On a deburring robot this piece carries an air grinder beside the tool changer. From the centre of the changer's face, which is 72 mm across, four M6 screws sit on a 50 mm circle at 45° and a 20 mm spigot stands out 3 mm; the grinder's clamp, 58 mm wide, has its flat back at X = 54 mm, and two M4 screws come through it 12 mm either side of centre and 5 mm below the changer's face, reaching 11.5 mm past its back; a 10 mm wide stiffener lies underneath along X and is held by one M5 screw from above at X = 32 mm. The stone can be pushed with 40 N, 212 mm below the changer's face; grit and oil are normal, and 2,500 are made a year.

A flat plate links the two faces by the shortest way. I laser-cut 6061-T6 and then bore, drill and tap it.

The outline is a 70 mm round under the changer that runs into a 58 mm straight edge, as wide as the clamp. The M4 screws enter that edge, and this sets the thickness: 10 mm leaves 3 mm of metal on each side of the thread. The threads are 13 mm deep for 11.5 mm of screw.

Strength follows easily. The push gives 40 × 207, about 8.3 N m, at the plate's middle. Across the first pair of M6 holes 53 mm of width is left, so the stress is 8,300/(53 × 100/6), about 9 MPa.

The M5 head lies partly under the changer, so it is sunk 5.5 mm and the faces still meet. A 20 mm hole takes the spigot.

The part in CadQuery (millimetres):

```python
"""Bracket plate. The origin is the centre of the changer's face and Z runs down from it, so the plate's upper face is z = 0."""

from math import radians, tan
import cadquery as cq

PITCH = {2: 0.4, 3: 0.5, 4: 0.7, 5: 0.8, 6: 1, 8: 1.25, 16: 1.5}
CLEARANCE = {2: 2.4, 3: 3.4, 4: 4.5, 5: 5.5, 6: 6.6, 8: 8.5, 16: 17.5}
ISO_CIRCLE = 25
BRACKET_R = 35
BRACKET_THICK = 10
SPINDLE_OFFSET = 84
CLAMP_WIDTH = 58
SADDLE = 30
PLATE_SCREWS = 24
GUSSET_SCREWS = (22, 40)
CLAMP_THREAD = 13


def tapped(d, depth):
    """A blind thread down from z = 0, drilled two pitches deeper."""
    core, floor = (d - PITCH[d]) / 2, depth + 2 * PITCH[d]
    return (
        cq.Workplane("XZ")
        .polyline([(0, 0), (0, -floor - core * tan(radians(20))), (core, -floor), (core, -depth), (d / 2, -depth), (d / 2, 0)])
        .close()
        .revolve(360, (0, 0), (0, 1))
    )


SADDLE_BACK = SPINDLE_OFFSET - SADDLE

saddle = (
    cq.Workplane("XY")
    .polyline([(0, -BRACKET_R), (SADDLE_BACK, -CLAMP_WIDTH / 2), (SADDLE_BACK, CLAMP_WIDTH / 2), (0, BRACKET_R)])
    .close()
    .extrude(BRACKET_THICK)
)

clamp_threads = (
    cq.Workplane(cq.Plane((SADDLE_BACK, 0, BRACKET_THICK / 2), (0, 1, 0), (1, 0, 0)))
    .rarray(PLATE_SCREWS, 1, 2, 1)
    .eachpoint(lambda loc: tapped(4, CLAMP_THREAD).val().moved(loc), useLocalCoordinates=True)
)

plate = (
    cq.Workplane("XY")
    .circle(BRACKET_R)
    .extrude(BRACKET_THICK)
    .union(saddle)
    .faces("<Z")
    .workplane(origin=(0, 0, 0))
    .hole(20)
    .polarArray(ISO_CIRCLE, 45, 360, 4)
    .hole(CLEARANCE[6])
    .faces("<Z")
    .workplane(origin=(SADDLE_BACK - GUSSET_SCREWS[0], 0, 0))
    .cboreHole(CLEARANCE[5], 9.5, 5.5)
    .cut(clamp_threads)
)

result = plate
```
